Focus in an inverted imager is set by raising and lowering the camera by 4 mm. This bracket links guide, camera and focus drive.

Datum: centre of the ball carriage's upright face; x sideways, y up, depth toward the camera (mm).

- Carriage: M3 threads, 3 deep, at x ±7.5, y ±8.
- Camera with lens, 280 g: flat side at depth 6; M3 threads, 5 deep, at x ±10, y −92 and −112.
- An eccentric, 24 across and 8 thick, turns about x −31, y −21 with 2 mm of throw, and lifts the bracket from below. At mid-focus its top is at y −9.
- A return spring, 6 across, presses down with 4 N at x −31; in the same place a stop screw limits upward travel.
- Part of it hangs through a window in a deck, x ±24.
- Focus mustn't wander through wear. 100 a year.

All faces lie in parallel planes, so one flat plate does it: aluminium 6061, 6 mm thick, milled all round. It fills the space between carriage and camera exactly.

A stem 28 wide runs down to y −118 and carries the camera through the window with 10 mm to spare at each side. At the top a lug reaches out to x −43, over the eccentric. Its underside is at y −9, so mid-focus falls at half throw. The contact wanders 2 mm to either side, and the flat between the 6.5 mm corner radii covers that.

The spring presses on the lug's top at y 14, straight above the eccentric, so it hardly tilts the carriage any further. The stop screw meets the same place.

The lug slides on the eccentric at every adjustment. I have the part hard anodised to slow the wear.

The carriage screws are sunk 2.5 mm: a 6 mm screw then enters 2.5 of the 3 mm of thread. The camera screws come from the other side through plain holes.

The part in CadQuery (millimetres):

```python
"""Camera sled."""

import cadquery as cq

WHEEL_Y = -111
WHEEL_Z = 157
CARRIAGE_HOLES = [(x, y) for x in (-8, 8) for y in (-7.5, 7.5)]
OPTIC_Y = -80
CAMERA_Z = 96
CAMERA_HOLES = [(x, z) for x in (-10, 10) for z in (-30, -10)]
SLED_T = 6
SLED_SINK = 2.5
SLED_Z = 178
SLED_W = 28
RAIL_OFF = OPTIC_Y - WHEEL_Y
CAM_D = 24
LUG_Z, SLED_TOP = WHEEL_Z + CAM_D / 2 - SLED_Z, 14
SLED_HOLES = [(y, x) for x, y in CARRIAGE_HOLES] + [(x, CAMERA_Z - SLED_Z + z) for x, z in CAMERA_HOLES]
SLED_OUTLINE = [(-SLED_W / 2, -118), (SLED_W / 2, -118), (SLED_W / 2, SLED_TOP), (-RAIL_OFF - 12, SLED_TOP), (-RAIL_OFF - 12, LUG_Z), (-SLED_W / 2, LUG_Z)]
CLEAR = {3: 3.4, 4: 4.5, 5: 5.5, 6: 6.6}
SINK_D = {3: 6, 4: 8, 6: 11}

sled = (
    cq.Workplane("XY")
    .polyline(SLED_OUTLINE)
    .close()
    .extrude(SLED_T)
    .edges("|Z")
    .fillet(6.5)
    .faces(">Z")
    .workplane(origin=(0, 0, 0))
    .pushPoints(SLED_HOLES[:4])
    .cboreHole(CLEAR[3], SINK_D[3], SLED_SINK)
    .faces(">Z")
    .workplane(origin=(0, 0, 0))
    .pushPoints(SLED_HOLES[4:])
    .hole(CLEAR[3])
)

result = sled
```
